This screw moves one axis of a positioning stage by pushing on a fixed anvil. Datum: the anvil's face, z toward the knob.

- A hardened 4 mm ball at the screw's end bears on the anvil.
- A fixed brass nut and a pair of brass motor jaws, all threaded 1/4-80, ride on it. Over the travel they cover z = 19.9 to 50.4 mm.
- The jaws shift 3.6 µm across the 6.35 mm diameter at each stroke. The axis may advance 40 nm at most.
- A stop collar, bore 5.5 mm and 1.8 mm thick, has its knob-side face at z = 4.5 mm. It must hold when the knob is wound out hard.
- The knob has a 6 mm bore, is 4.6 mm long and begins at z = 65 mm. A hex key must also be able to turn the screw.
- The screw enters nut and jaws knob end first.
- Thrust is 30 N; allow for 370 N when the knob is forced with 0.2 N m. Position holds without power.
- Room air; 1,200 a year.

One slender part has to give fine steps, hold its place and pass through its own nut. It is turned from 303 stainless, which cuts a clean fine thread and runs well in brass, and is then blackened.

With a lead of 0.3175 mm, one stroke gives 0.0036 / 6.35 / 6.28 × 0.3175 mm = 29 nm before slip. The lead angle is 0.9 degrees; friction of 0.15 on the thread's sloping flanks holds up to 9.8, so thrust cannot turn the screw.

The thread is 60.5 mm long and covers nut and jaws at every setting. The knob's seat is 5.97 mm across, just under the 6.0 mm crests of the nut's thread, so that end passes through. It has a 3 mm hex socket. Beside the socket, 200 N mm gives about 5 MPa of shear.

At the other end, a 5.54 mm seat takes the collar as a press fit, up to the thread's shoulder. That fit alone resists winding out and is to be tested. The ball is bonded in a 4.05 mm hole and bottoms on its cone, so thrust does not load the glue. It stands out 1.8 mm.

The part in build123d (millimetres):

```python
"""Drive screw: z = 0 is the end face around the ball, 1.8 mm from the anvil's face; z runs toward the knob."""

from math import radians, sin, sqrt, tan
from build123d import *

EDGE = 0.3
SCREW_D, SCREW_L, JOURNAL_D, KEY, KEY_DEPTH, KEY_MOUTH = 6.35, 67.8, 5.97, 3, 3, 4.2
TIP_D, TIP_SEAT, TIP_OUT = 4, 4.05, 1.8
COLLAR_H = 1.8
COLLAR_Z = 0.9
COLLAR_SEAT = 5.54
KNOB_H = 4.6


def facing(point, way):
    return Plane(origin=point, z_dir=way).location


DOWN = (0, 0, -1)
UP = (0, 0, 1)
STANDING, HANGING = (Align.CENTER, Align.CENTER, Align.MIN), (Align.CENTER, Align.CENTER, Align.MAX)


def drill(points, way, d, depth):
    with Locations(*[facing(p, way) for p in points]):
        Cylinder(d / 2, depth, align=HANGING, mode=Mode.SUBTRACT)


def countersink(points, way, d):
    with Locations(*[facing(p, way) for p in points]):
        Cone(0, d / 2, d / 2, align=HANGING, mode=Mode.SUBTRACT)


THREAD_Z = (COLLAR_Z + COLLAR_H, SCREW_L - KNOB_H)
SEAT_DEPTH = TIP_D / 2 - TIP_OUT + TIP_D / 2 / sin(radians(59))  # the ball bottoms in the drill's cone


def socket(key, top, depth):
    extrude(Face(Wire.make_polygon([Vector(key / sqrt(3), 0, top).rotate(Axis.Z, a) for a in range(0, 360, 60)])),
            amount=depth, dir=DOWN, mode=Mode.SUBTRACT)


with BuildPart() as p:
    Cylinder(COLLAR_SEAT / 2, THREAD_Z[0], align=STANDING)
    with Locations((0, 0, THREAD_Z[0])):
        Cylinder(SCREW_D / 2, THREAD_Z[1] - THREAD_Z[0], align=STANDING)
    with Locations((0, 0, THREAD_Z[1])):
        Cylinder(JOURNAL_D / 2, KNOB_H, align=STANDING)
    rims = p.edges().filter_by(GeomType.CIRCLE).sort_by(Axis.Z)
    chamfer([rims[0], rims[-1]], EDGE)
    with BuildSketch(Plane.XZ):
        r = TIP_SEAT / 2
        Polygon((0, 0), (r, 0), (r, SEAT_DEPTH - r / tan(radians(59))), (0, SEAT_DEPTH), align=None)
    revolve(mode=Mode.SUBTRACT)
    drill([(0, 0, SCREW_L)], UP, KEY + 0.05, KEY_DEPTH + 0.6)
    socket(KEY, SCREW_L, KEY_DEPTH)
    countersink([(0, 0, SCREW_L)], UP, KEY_MOUTH)

result = p.part
```
